Humid sample air leaves and re-enters an incubator's chamber at 37 °C through hoses that lie in channels cut right through the insulation, and it will condense if cooling air reaches them from behind. From the chamber's axis and the cabinet's front face, the back insulation's rear face is at y 552.5 and its left edge at x -259.5; one channel, 20 mm wide, runs from x -233, z 276 down to x -165, z -305, another stands at x -115 below z -265, and both lead into a duct 66 mm wide, centred at x -140, whose rear end is open down to z -332.5. The channels and that end need a cover, 800 a year, which must stay left of an electronics panel at x -81 and in front of the cabinet's back at y 608.5, with the chamber at up to 130 °C.

Where a channel is cut through the insulation, nothing is left behind the hose. This cover puts 25 mm of ceramic fibre board back there, so the hose stays on the warm side. The board also stands the 130 °C of the hot cycle.

One plain rectangle, 167.5 x 623.5 mm, covers both channels and the duct's end. A strip that followed the sloping channel would save some board, but needs more cutting and careful placing. This one lines up with the back insulation's left edge and is glued on.

Its edges follow from what lies beneath:

- The top is 15 mm above the upper end of the long channel.
- The left edge laps that channel by at least 16.5 mm.
- The right edge, at x -92, laps the duct by 15 mm and stays 11 mm clear of the panel.
- The bottom reaches z -332.5 and so closes the duct's end.

Behind it, 31 mm stay free for wires and air.

The model, in build123d:

```python
"""Riser cover, drawn lying on its rear face.

The model's x is the brief's x and its y is the brief's z. Its z runs forward from the rear face, which stands at the brief's y 577.5.
"""

from build123d import *

T = 1.5
ROOM_W = 514
ROOM_H = 610
ROOM_D = 525
WALL, ROOF = ROOM_W / 2, ROOM_H / 2
TUBE_X = 233
TUBE_Z = 266
FOIL_T = 1
WOOL = 25
WOOL_BACK = ROOM_D + T + FOIL_T + WOOL
DUCT, DUCT_W, DUCT_LAP = [(-140, WOOL_BACK + WOOL), (-140, 450), (-60, 220), (-60, 115)], 66, 15  # keeps the sample hoses on the warm liner
RISER = [(-TUBE_X, TUBE_Z + 10), (-TUBE_X, 150), (-165, -200), (-165, -ROOF)]  # its way up the back


def block(xs, ys, zs, mode=Mode.ADD):
    with Locations(tuple(sum(span) / 2 for span in (xs, ys, zs))):
        Box(*(abs(b - a) for a, b in (xs, ys, zs)), mode=mode)


WOOL_SIDE = ROOF + T + FOIL_T
WOOL_ROOF = WALL + T + FOIL_T + WOOL

with BuildPart() as p:
    block((WOOL - WOOL_ROOF, DUCT[0][0] + DUCT_W / 2 + DUCT_LAP), (-WOOL_SIDE - WOOL, RISER[0][1] + DUCT_LAP), (0, WOOL))

result = p.part
```
